- Turns on the base of a desktop robot arm, ±150°, and carries the arm's two uprights.
- Datum: turning axis, and the upper bearing's top face at z = 0; angles from +x.
- Bearing 30 × 42 × 7: only its inner ring, up to Ø34, may be touched. A Ø30 hub ends at z = 1.2, with M3 threads on a 20 mm circle at 5, 95, 185 and 275°.
- Upright feet end at z = 9, threaded M3 from below. Near foot: x −27 to 3, y −27 to −20, threads at x −21.5 and −2.5. Far foot: x −31 to 25, y 20 to 28, threads at x −25, −3 and 19.
- Fixed deck: a stop 24° wide, centred at 0° at mid-travel, from radius 24 to 30, top at z = 0; four M3 screws at radius 33.5, at 0, 90, 180 and 270° at mid-travel, to be reached from above.
- Home switch: pushed by a Ø5 round at radius 41.7, −16.5°, down to z = −10.
- A 6.5 mm bundle of leads is tied at the rim, x = 3, y = −43.5.
- Load 0.85 N m tilt. Yearly need: 20.

Two things have to be exact here: the seat on the bearing and the line of the two uprights. Everything goes into one PETG print, a disc Ø97 × 11 mm.

A Ø34 rim underneath rests on the inner ring. Its 30.2 mm pilot stops 0.3 mm short of the hub's end, so the four screws clamp the bearing and not the hub.

The feet stand in pockets 3 mm deep. The far pocket has 0.5 mm of play along its length, because long prints stray more, and its front end does the locating. Below the pockets, 8 mm remain: 4 for the screw heads and 4 to clamp.

A lug at radius 25 to 30, 35.5° wide, meets the deck's stop 0.25° past each end of travel. One 6.2 mm hole passes over each deck screw in turn. The rim has a notch for the leads and a tunnel for their tie.

The top face prints on the bed, so the pilot, the lug and the switch pin grow upward.

The model, in CadQuery:

```python
"""Turntable. Here z counts from the underside of the base: the upper bearing's top face is at z = 76."""

import math
import cadquery as cq

SHOULDER_X = -23
BASE_TURN = 5
BASE_SWING = 150
OVERRUN = 0.25  # degrees from the end of a range to its stop lug
PLAY = 0.2  # tenons, across
LONG_PLAY = 0.5  # tenons and pilots over 40 long, where the prints stray further
RELIEF = 0.3  # between faces that must not meet
LEAD = 0.4  # lead-in chamfers
M3_CLEAR = 3.4
M3_BORE = 6.2
B6806 = (30, 42, 7)
LAND = {B6806: 34}  # shoulders that touch the inner ring only
DECK_Z = 62
RING_R = 33.5
BOSS_Z = 76
HUB_TOP = 77.2
HUB_PCD = 20
PILOT_Z = HUB_TOP + RELIEF  # clear of the hub, so that its screws clamp the inner rings
KEY_HOLE_AT, DRIVER_HOLE_AT = 45, 30  # the hub's angle on the base, and the way to the deck screws
BASE_STOP_R, BASE_STOP_AT, BASE_STOP_SPAN, BASE_LUG_Z = (25, 30), 0, 24, 73.5
HUB_HOLES = (45, 135, 225, 315)
TABLE_D, TABLE_Z, TABLE_TOP, TABLE_GRIP = 97, 77, 88, 6
NOTCH_X, NOTCH_W, NOTCH_Y, TIE_Z = 3, 13, -43.5, 85
UPRIGHT_IN, NEAR_OUT, FAR_OUT, TENON, FOOT_GRIP = 20, -27, 28, 3, 4
NEAR_FOOT = (-4, 26)
NEAR_TENON_SCREWS = (1.5, 20.5)
FAR_FOOT = (-8, 48)
FAR_TENON_SCREWS = (-2, 20, 42)
CAM_D = 5
LEVER_HINGE = (-5.4, 5.3)
SWITCH_PRESSED, SWITCH_TOUCH = 6.05, 4.5  # where a cam holds the lever with the joint on its lug: it switches at 6.3 and bottoms at 5.8
BASE_SWITCH_AT = 120
BASE_SWITCH_R = 32
BASE_SWITCH_PAD = 3


def polar(r, angle):
    return r * math.cos(math.radians(angle)), r * math.sin(math.radians(angle))


def level(z):
    return cq.Workplane("XY", origin=(0, 0, z))


def sector(z, radii, middle, span, height):
    """Part of a ring about the z axis."""
    inner, outer = radii
    start, end = middle - span / 2, middle + span / 2
    return (
        level(z)
        .moveTo(*polar(inner, start))
        .lineTo(*polar(outer, start))
        .threePointArc(polar(outer, middle), polar(outer, end))
        .lineTo(*polar(inner, end))
        .threePointArc(polar(inner, middle), polar(inner, start))
        .close()
        .extrude(height)
    )


def rounded_block(x, y, z, width, length, height, r):
    return level(z).center(x, y).rect(width, length).extrude(height).edges("|Z").fillet(r)


def tenons():
    """Each upright's foot, the middle of its thickness, and its screws."""
    return (NEAR_FOOT, (NEAR_OUT - UPRIGHT_IN) / 2, NEAR_TENON_SCREWS), (FAR_FOOT, (FAR_OUT + UPRIGHT_IN) / 2, FAR_TENON_SCREWS)


table = (
    level(TABLE_Z)
    .circle(TABLE_D / 2)
    .extrude(TABLE_TOP - TABLE_Z)
    .faces(">Z")
    .edges()
    .chamfer(1)
    .faces("<Z")
    .edges()
    .chamfer(LEAD)
)
table = table.union(level(BOSS_Z).circle(LAND[B6806] / 2).extrude(TABLE_Z - BOSS_Z))
table = table.cut(level(BOSS_Z).circle((B6806[0] + PLAY) / 2).extrude(PILOT_Z - BOSS_Z))  # pilot on the hub

# home cam
cam_z = DECK_Z + BASE_SWITCH_PAD + 1
cam = (
    level(cam_z)
    .center(LEVER_HINGE[0] - SWITCH_TOUCH, BASE_SWITCH_R + SWITCH_PRESSED + CAM_D / 2)
    .circle(CAM_D / 2)
    .extrude(TABLE_Z - cam_z)
    .rotate((0, 0, 0), (0, 0, 1), BASE_SWITCH_AT - 90 - BASE_SWING - OVERRUN)
)
table = table.union(cam)

lug_span = 360 - 2 * (BASE_SWING + OVERRUN) - BASE_STOP_SPAN
table = table.union(sector(BASE_LUG_Z, BASE_STOP_R, BASE_STOP_AT + 180, lug_span, TABLE_Z - BASE_LUG_Z))

table = (
    table.faces(">Z")
    .workplane(origin=(0, 0, TABLE_TOP))
    .pushPoints([polar(RING_R, DRIVER_HOLE_AT)])
    .hole(M3_BORE, TABLE_TOP - TABLE_Z)
)
table = (
    table.faces(">Z")
    .workplane(origin=(0, 0, TABLE_TOP))
    .pushPoints([polar(HUB_PCD / 2, BASE_TURN + KEY_HOLE_AT + a) for a in HUB_HOLES])
    .cboreHole(M3_CLEAR, M3_BORE, TABLE_TOP - PILOT_Z - TABLE_GRIP)
)

for (foot, y, screws), end_play in zip(tenons(), (PLAY, LONG_PLAY)):  # mortises: their front ends, toward -x, line the uprights up
    mortise = cq.Workplane("XY", origin=(SHOULDER_X + foot[0] - PLAY / 2, y, TABLE_TOP - TENON)).box(
        foot[1] - foot[0] + end_play,
        2 * (abs(y) - UPRIGHT_IN) + PLAY,
        TENON,
        centered=(False, True, False),
    )
    places = [(SHOULDER_X + x, y) for x in screws]
    clearance = level(TABLE_Z).pushPoints(places).circle(M3_CLEAR / 2).extrude(TABLE_TOP - TABLE_Z)
    heads = level(TABLE_Z).pushPoints(places).circle(M3_BORE / 2).extrude(TABLE_TOP - TENON - TABLE_Z - FOOT_GRIP)
    table = table.cut(mortise).cut(clearance).cut(heads)

# notch for the harness
table = table.cut(rounded_block(NOTCH_X, NOTCH_Y - 5, TABLE_Z, NOTCH_W, 10, TABLE_TOP - TABLE_Z, 1.5))

# tunnel for its tie
tunnel = rounded_block(NOTCH_X, NOTCH_Y - 3, TIE_Z - 1.7, NOTCH_W + 8, 14, 2 * 1.7, 5).cut(
    rounded_block(NOTCH_X, NOTCH_Y - 3, TIE_Z - 1.7, NOTCH_W + 4, 10, 2 * 1.7, 3)
)
table = table.cut(tunnel)

result = table
```
